Please draw the door leaf for a small control box on a cart's side. It is opened for service and lifted off its hinges when more room is needed.

Sizes are from the middle of the opening, seen from the front:
- The opening is 198 mm wide and 246 mm high, in a flat frame.
- The hinge axis is 119 mm to the left, with hinges 95 mm above and below. The leaf must rise 14 mm to leave their pins.
- The cart's rail juts out above, 154 mm up.
- A fixed panel begins 115 mm to the right.
- The lock has a 19 mm barrel with flats 16 mm apart. Its cam reaches 35 mm and must grip behind the frame.
- A separate stop, 40 mm wide and 9 mm deep, is welded on the leaf's back, 50 mm to the left with its top 121 mm up. It keeps the shut leaf from being lifted off.

A foam gasket on the leaf's back keeps dust and splashes out. One per cart, 60 carts a year.

The leaf must seal, lock and still lift off under the rail. I make it 226 × 274 mm, which laps the opening by 14 mm on every side and gives the gasket its seat. The upper edge is then 137 mm up, 17 mm below the rail, so the 14 mm lift clears with the leaf open. When it is shut, the stop meets the opening's upper edge after 2 mm, so a locked leaf stays on its pins. On the right 2 mm remain to the fixed panel.

The lock's hole is 79 mm right of the middle, at half height. That is 20 mm inside the opening's edge, so the 35 mm cam reaches 15 mm behind the frame. The hole is 19.2 mm round with flats 16.2 mm apart, which keeps the barrel from turning with the key.

A flat sheet of 2 mm DC01 is enough at this size. It is laser cut with 3 mm corners, takes the welded hinge halves and the stop, and is powder coated.

The part in FreeCAD (millimetres):

```python
"""Box door, seen from the front: the middle of the opening lies at x = -229, y = 344, and the leaf's back on z = 0."""

import math

import FreeCAD as App
import Part
from FreeCAD import Vector

BOX_X = -115
BOX_T = 2
LEAF_W = 226
LEAF_H = 274
LEAF_Z = 344
DOOR_X = BOX_X - 1 - LEAF_W / 2
LOCK = (-150, LEAF_Z)
LOCK_D = 19
LOCK_FLAT = 16

door = Part.makeBox(LEAF_W, LEAF_H, BOX_T, Vector(DOOR_X - LEAF_W / 2, LEAF_Z - LEAF_H / 2, 0))
door = door.makeFillet(3, [e for e in door.Edges if e.BoundBox.ZLength > BOX_T / 2])

# Round lock hole with a flat above and below
x, y = LOCK
r = LOCK_D / 2 + 0.1
h = (LOCK_FLAT + 0.2) / 2
w = math.sqrt(r**2 - h**2)
lower_left = Vector(x - w, y - h, 0)
lower_right = Vector(x + w, y - h, 0)
upper_right = Vector(x + w, y + h, 0)
upper_left = Vector(x - w, y + h, 0)
lock = Part.Wire([
    Part.LineSegment(lower_left, lower_right).toShape(),
    Part.Arc(lower_right, Vector(x + r, y, 0), upper_right).toShape(),
    Part.LineSegment(upper_right, upper_left).toShape(),
    Part.Arc(upper_left, Vector(x - r, y, 0), lower_left).toShape(),
])
door = door.cut(Part.Face(lock).extrude(Vector(0, 0, BOX_T)))

result = door
Part.show(result)
```
